In a floating lid, a small sprung slider has to push the lid level again whenever it tilts.

- It slides in a blackened steel sleeve of 12 mm bore, which tilts with the lid. The sleeve's floor is 11.5 mm below the tilt axis.
- Above it, a fixed pin ends in a flat foot, 9.6 mm across its flat, exactly on the tilt axis. The slider must rest flat against it when the lid is level.
- The lid tilts up to 5 degrees, and the foot's edge then pushes the slider 0.4 mm down.
- A spring of 9 mm outer diameter stands on the sleeve's floor. At a length of 10 mm it pushes with 38 N.
- Friction in the lid's joints is put at 50 N mm, and the slider must overcome it.
- Grease for life, dry factory, 40 a year.

A flat face does the levelling. When the lid tilts, the face rocks on the edge of the foot, 4.8 mm off the axis, so 38 N gives about 180 N mm. Pushed off its axis, the slider also rubs in its sleeve; at a friction coefficient of 0.15 that takes about 20 and leaves 160, against 50 of friction in the joints. A domed face would touch near the middle and lose that lever.

The slider must not tip in its sleeve, so it needs length, yet only 11.5 mm is there. I make it 10 mm long and hollow. The spring goes up inside a 9.5 mm bore and bears under a crown 1.5 mm thick, which gives it exactly its 10 mm. Below the skirt 1.5 mm remains free, and a full tilt uses 0.4 mm.

The outside is 11.96 mm, for 0.04 mm of play. Brass runs well on steel with little grease, and it turns quickly from rod. Both outer rims have a 0.3 mm chamfer, so they don't dig into the bore.

The part in OpenSCAD (millimetres):

```openscad
// Centring plunger. Presses flat on the pin's foot. A tilted lid rocks it on the foot's edge, without sliding: 160 N mm turn the lid back, against 50 of friction in the lid's joints. Z runs up from the skirt's open end; the face, at z = 10, lies on the tilt axis.

$fn = 96;

eps = 0.01;

lead_in = 0.3;
centre_bore = 12;
plunger_d = centre_bore - 0.04;
plunger_l = 10;  // its face lies on the lid's tilt axis
plunger_bore = 9.5;
plunger_crown = 1.5;

// A cylinder with both outer edges chamfered.
module chamfered_cylinder(d, length, c) {
    r = d / 2;
    rotate_extrude()
        polygon([
            [0, 0],
            [r - c, 0],
            [r, c],
            [r, length - c],
            [r - c, length],
            [0, length]
        ]);
}

module plunger() {
    difference() {
        chamfered_cylinder(plunger_d, plunger_l, lead_in);
        translate([0, 0, -eps])
            cylinder(d = plunger_bore, h = plunger_l - plunger_crown + eps);
    }
}

plunger();
```
